Design the closure for the tool end of a milling head's housing, where a 35 mm spindle comes out at up to 4,000 rpm under flood coolant. It holds a 35 × 42 × 4 mm lip seal and keeps the grease in, at up to 0.3 bar. From the housing's end face, a 47 mm bore goes in 4.5 mm to the bearing's outer ring, which must not be touched. The inner ring with its rollers and cage, 39 mm across there, tapers to 36 mm where it ends, 1.5 mm inside the face. The spindle's seal surface runs from 2 to 13 mm outside it, and there the spindle widens to 40 mm. Four M4 threads, 8 mm deep, lie on a 55 mm circle at 45° to the housing's sides. The end face is 65 mm across, with flats 60 and 58 mm apart. We need 1,000 a year.

The seal has to sit on the ground part of the spindle, which starts 2 mm outside the face. An 8 mm thick cover places it from 2.5 to 6.5 mm, behind a 1.5 mm lip with a 36 mm opening.

The cover is turned from C45, milled to the housing's 60 × 58 mm outline and blackened. Its spigot is 4 mm long, so it stops 0.5 mm short of the bearing's outer ring; the end face alone seats the cover. An O-ring in a 2 mm groove on the spigot seals the joint.

The 42 mm seal bore runs right through the spigot. That lets the seal press in from behind and gives the bearing's inner ring room to turn. Counterbores 4.4 mm deep sink the M4 heads and leave 3.6 mm under them.

The model, in build123d:

```python
"""Front cover. z = 0 is the housing's end."""

from build123d import *

EDGE = 0.5  # usual chamfer
FIT = 0.03  # play of spigots and sliding fits, off the shaft
LEAD, LEAD_L = 0.3, 1  # lead-in of the seal's seat, a side and along; the spigot's is LEAD both ways
CLEARANCE = {3: 3.4, 4: 4.5, 6: 6.6}  # ISO 273
SEAL_LIP = 1.5
OUT_SEAL_D = 35
OUT_SEAL_OD = 42
GLAND_DEEP = 1.2
GLAND_W = 2
SPIGOT_L = 4
WIDTH = 58
HEIGHT = 60
END_D = 65
MOUTH_D = 47
FRONT_T = 8
COVER_PCD, FRONT_M, COVER_CBORE_D, COVER_CBORE_DEEP = 55, 4, 7.5, 4.4
COVER_HOLES = [tuple(place.position)[:2] for place in PolarLocations(COVER_PCD / 2, 4, 45)]


def half_section(*points):
    """Half section of a turned piece from (diameter, z) corners; a third number rounds the corner."""
    section = Face(Wire.make_polygon([(d / 2, 0, z) for d, z, *_ in points]))
    for d, z, radius in (point for point in points if len(point) == 3):
        section = section.fillet_2d(radius, [section.vertices().sort_by_distance((d / 2, 0, z))[0]])
    return section


def o_ring_spigot(bore, face):
    """Outline of a spigot with its O-ring groove, from the face downward."""
    d, root, land = bore - FIT, bore - 2 * GLAND_DEEP, (SPIGOT_L - GLAND_W) / 2
    return [(d, face), (d, face - land), (root, face - land), (root, face - land - GLAND_W),
            (d, face - land - GLAND_W), (d, face - SPIGOT_L + LEAD), (d - 2 * LEAD, face - SPIGOT_L)]


def seal_bore(shaft, outside, top):
    """Outline of a cover's seal seat, from the spigot's end to the outer face."""
    return [(outside + 2 * LEAD, -SPIGOT_L), (outside, LEAD_L - SPIGOT_L), (outside, top - SEAL_LIP), (shaft + 1, top - SEAL_LIP), (shaft + 1, top)]


with BuildPart() as cover:
    revolve(half_section(*o_ring_spigot(MOUTH_D, 0), *seal_bore(OUT_SEAL_D, OUT_SEAL_OD, FRONT_T),
                         (END_D - 2 * EDGE, FRONT_T), (END_D, FRONT_T - EDGE), (END_D, 0)), Axis.Z)
    Box(HEIGHT, WIDTH, END_D, mode=Mode.INTERSECT)
    with Locations((0, 0, FRONT_T)), Locations(*COVER_HOLES):
        CounterBoreHole(CLEARANCE[FRONT_M] / 2, COVER_CBORE_D / 2, COVER_CBORE_DEEP)

result = cover.part
```
